- Keeps a bolt from crushing a diagonal brace in a welded steel frame.
- The brace is a 20 x 20 mm square tube with 2 mm walls. An M8 bolt crosses it, through a 9 mm hole in the outer wall.
- The inner wall lies against a 5 mm steel plate with a 9 mm hole. The sleeve must bear on that plate, flush with the wall's outer face. It goes in through this wall, whose hole is cut to suit it.
- Clamp force: 6 kN.
- Damp workshop air; the tube's ends are open.
- 30 a year.

The clamp force must pass from the outer wall to the plate without bending the tube. The sleeve stands on the inside of the outer wall and ends flush with the inner one, so it is 20 - 2 = 18 mm long.

Stock 304 tube of 12 mm outside and 9 mm bore gives M8 clearance and a section of 49 mm². At 6 kN that is 121 MPa, below the roughly 210 MPa at which 304 yields. An M8 bolt's full preload, about 16 kN, would exceed it, so the tightening torque must be held to the stated force.

Sawing square to length is all the shaping it needs; tumbling takes off the burrs. Stainless needs no paint, which would be scraped off as the sleeve is dropped in.

The part in FreeCAD (millimetres):

```python
"""Brace sleeve."""

import FreeCAD as App
import Part
from FreeCAD import Vector

BRACE_TUBE = (20, 20, 2)
BRACE = BRACE_TUBE[0]
CLEAR = {5: 5.5, 6: 6.6, 8: 9, 10: 11}  # clearance holes by thread
BRACE_SLEEVE_D = 12  # dropped in through a brace's inner wall
outside = BRACE_SLEEVE_D
bore = CLEAR[8]
length = BRACE - BRACE_TUBE[2]

ring = Part.makeCylinder(outside / 2, length)
ring = ring.cut(Part.makeCylinder(bore / 2, length + 2, Vector(0, 0, -1)))

result = ring
Part.show(result)
```
